A suction gripper hangs below a robot's tool flange, and something has to hold the two apart. That is this part.

It joins two parallel aluminium plates, and its length is set by them: their facing sides are 159 mm apart. Both have an 80 mm hole in the middle. Eleven screws on a 160 mm circle, with 18 mm heads, hold the upper plate, and a driver comes up beside your part to reach them.

The worst load is a jammed gripper, which the robot twists with 1.7 kNm and, if a far end is caught, bends with up to 3.3 kNm. An emergency stop bends the part with about 0.65 kNm. Keep it light, because it counts against payload. It works in oil mist, and it is never taken off the plates. We need 1,000 a year.

Bending is the larger load and can come from any side, with twisting on top, and a closed round tube carries both with the least metal. The room for it lies between the plates' 80 mm holes and the 142 mm circle inside the screw heads.

Standard 4 inch pipe fits there: 114.3 mm outside, 6 mm wall, in aluminium 6061-T6. It leaves almost 14 mm beside the screw heads for the weld and the driver.

At 1.7 kNm the shear stress is 1,700,000 / 105,000 = 16 MPa, and 3.3 kNm of bending adds 3,300,000 / 52,500 = 63 MPa. Together they count as √(63² + 3 × 16²) = 69 MPa, and 6061 softened by welding yields at about 105 MPa. An emergency stop's 0.65 kNm makes only 12 MPa.

The piece is simply sawn to 159 mm with square ends, which set the plates parallel. It weighs about 0.9 kg, is welded to both plates, and is painted with them.

The model, in build123d:

```python
"""Adapter neck."""

from build123d import *

HERE = Location()
STANDING = (Align.CENTER, Align.CENTER, Align.MIN)
CUT = Mode.SUBTRACT


def up(z):
    return Pos(0, 0, z)


def sunk(places, deep):
    return [at * up(-deep) for at in places]


def boss(places, d, z0, z1, mode=Mode.ADD):
    with Locations(sunk(places if isinstance(places, list) else [places], -z0)):
        Cylinder(d / 2, z1 - z0, align=STANDING, mode=mode)


NECK = 114.3
NECK_WALL = 6
NECK_LONG = 159

with BuildPart() as neck:
    boss(HERE, NECK, 0, NECK_LONG)
    boss(HERE, NECK - 2 * NECK_WALL, 0, NECK_LONG, CUT)

result = neck.part
```
